- Lines the rope outlet under a tool balancer's cast aluminium case, so that the rope does not saw on the metal edge.
- Steel wire rope, 4 mm, up to 1 m/s, two shifts a day. As it pays out, it wanders along a straight line 48.4 mm long.
- Datum: middle of the outlet's flat lower face. The opening is a slot 13 mm wide with end centres 52.4 mm apart. The rope's line runs parallel to it, 2.5 mm to one side, as the hanging case leans about 3°.
- The face around the slot is 18.5 mm wide, with an M4 thread on the centre line 37.7 mm either way.
- A rubber buffer, 24 mm across at its top, strikes from below at one end of the rope's line and stays pressed there with up to 97 N.
- Dust and oil mist.
- Yearly need: 20,000.

The rope rubs here all day, so the guide is acetal, which is slippery and softer than the rope. It wears in the rope's place and comes off with two screws once the rope is out. Injection moulding suits the volume and gives the slot its draft and rounded edges.

The slot is 10 mm wide against 13 mm in the case. The plastic therefore stands 1.5 mm inside the metal on both sides, and the rope meets it first. The slot keeps the case's 52.4 mm between end centres, which leaves the rope about 3.6 mm to spare at each end of its run. It widens downward by 3° a side and ends in a 1 mm radius, so a rope pulled at an angle bends over a curve.

The plate is 4 mm thick and 17.5 mm wide, 1 mm less than the face around the slot. Its holes are countersunk because the buffer's flat top overlaps the nearer screw. With the heads just below the surface, the rubber lands on plastic only.

The part in OpenSCAD (millimetres):

```openscad
// Rope guide, drawn upside down: the origin is the middle of the outlet's lower face, and z points down from it.

$fn = 96;

DRUM_TURNS = 5.7;
GROOVE_PITCH = 6;
GROOVE_RISE = 6;
GUIDE_W = 17.5;
GUIDE_T = 4;
GUIDE_SLOT = 10;
ROPE_RUN = DRUM_TURNS * sqrt(GROOVE_RISE * GROOVE_RISE + GROOVE_PITCH * GROOVE_PITCH);
OUTLET_RUN = ROPE_RUN + 4;
GUIDE_SCREWS = OUTLET_RUN + 23;

GUIDE_TAPER = 2;
SLOT_TAPER = 3;
EDGE_R = 1;
SCREW_R = 2.25;
SCREW_HEAD_R = 4.6;

eps = 0.01;
arc_steps = 16;

// Angles of the edge rounding, from the tapered wall to the top face
function arc_angles(taper) =
    [for (i = [0 : arc_steps]) taper + (90 - taper) * i / arc_steps];

// Half section of the plate: narrows upwards, top edge rounded
module guide_profile() {
    r = GUIDE_W / 2;
    z = GUIDE_T - EDGE_R;
    c = r - z * tan(GUIDE_TAPER) - EDGE_R / cos(GUIDE_TAPER);
    polygon(concat(
        [[0, 0], [r, 0]],
        [for (a = arc_angles(GUIDE_TAPER)) [c + EDGE_R * cos(a), z + EDGE_R * sin(a)]],
        [[0, GUIDE_T]]
    ));
}

// Half section of the rope outlet: widens upwards, flared at the top
module outlet_profile() {
    r = GUIDE_SLOT / 2;
    z = GUIDE_T - EDGE_R;
    c = r + z * tan(SLOT_TAPER) + EDGE_R / cos(SLOT_TAPER);
    polygon(concat(
        [[0, -eps], [r - eps * tan(SLOT_TAPER), -eps]],
        [for (a = arc_angles(SLOT_TAPER)) [c - EDGE_R * cos(a), z + EDGE_R * sin(a)]],
        [[c, GUIDE_T + eps], [0, GUIDE_T + eps]]
    ));
}

// Sweeps a half section around a slot with the given distance between centres
module slot_sweep(run) {
    for (s = [-1, 1])
        translate([s * run / 2, 0, 0])
            rotate_extrude()
                children();
    rotate([90, 0, 90])
        linear_extrude(height = run, center = true)
            union() {
                children();
                mirror([1, 0]) children();
            }
}

module countersunk_hole() {
    sink = SCREW_HEAD_R - SCREW_R;
    translate([0, 0, -eps])
        cylinder(h = GUIDE_T + 2 * eps, r = SCREW_R);
    translate([0, 0, GUIDE_T - sink])
        cylinder(h = sink + eps, r1 = SCREW_R, r2 = SCREW_HEAD_R + eps);
}

difference() {
    slot_sweep(GUIDE_SCREWS - 3) guide_profile();
    slot_sweep(OUTLET_RUN) outlet_profile();
    for (s = [-1, 1])
        translate([s * GUIDE_SCREWS / 2, 0, 0])
            countersunk_hole();  // ISO 10642 M4
}
```
